A gearbox on an aluminium ram is kept from turning by an upright steel plate. This part fixes that plate to the ram's top face.

Positions across the ram, from its centreline:
- Ram: 120 mm wide, may be tapped. Its top wall is 10 mm thick from -12 to 12 mm and it is solid from 38 to 50 mm; between them lies another hollow.
- Upright plate: 9.53 mm thick, across the ram, welded on top; its foot reaches from -12 to 56 mm.
- A toothed rack occupies everything beyond -28 mm.
- Load: a couple of 180 Nm at peak, about an axis along the ram, in both directions.
- It must come off with the gearbox. 40 a year.

The couple tries to peel one side of the foot off the ram, so the screws should stand far apart across it and in good metal. I put one row at 0, in the 10 mm wall, and the other at 44 mm, in the solid flank. The pull is 180 / 0.044 = 4.1 kN a row, about 2 kN for each M8.

The foot is a laser-cut S235 plate, 68 x 56 x 12.7 mm, as wide as the upright so that the weld uses its full length. It runs from -12 to 56 mm: 16 mm clear of the rack and 4 mm inside the ram's edge.

Along the ram, the rows stand 18 mm either side of the upright. A 13 mm screw head then has nearly 7 mm for weld and key. The holes are 9 mm, drilled after laser cutting.

The part in build123d (millimetres):

```python
"""Torque foot. x runs across the ram, y along it; the origin is the middle of the underside, at 22 mm from the ram's centreline."""

from build123d import *

THICK = 12.7
CLEAR = {4: 4.5, 5: 5.5, 6: 6.6, 8: 9, 10: 11, 12: 13.5}  # ISO 273, medium
DOG_X = 44
TORQUE_FOOT = (68, 56)
TORQUE_BOLTS = (DOG_X, 36)
CUT = Mode.SUBTRACT
ON_BASE = (Align.CENTER, Align.CENTER, Align.MIN)


def grid(across, along, centre=(0, 0)):
    return [(centre[0] + i * across / 2, centre[1] + j * along / 2) for i in (-1, 1) for j in (-1, 1)]


def rod(d, z0, z1, mode=Mode.ADD):
    with Locations((0, 0, min(z0, z1))):
        Cylinder(d / 2, abs(z1 - z0), align=ON_BASE, mode=mode)


def holes(points, d, z0, z1):
    with Locations(*points):
        rod(d, z0, z1, CUT)


def rounded(w, h, r):
    with BuildSketch(mode=Mode.PRIVATE) as sketch:
        RectangleRounded(w, h, r)
    return sketch.sketch


def prism(sketch, z0, z1, plane=Plane.XY, mode=Mode.ADD):
    extrude(plane.offset(min(z0, z1)) * sketch, abs(z1 - z0), dir=plane.z_dir, mode=mode)


def plate(w, h, t, r=1, points=(), d=0):
    with BuildPart() as part:
        prism(rounded(w, h, r), 0, t)
        if points:
            holes(points, d, 0, t)
    return part.part


result = plate(*TORQUE_FOOT, THICK, 3, grid(*TORQUE_BOLTS), CLEAR[8])
```
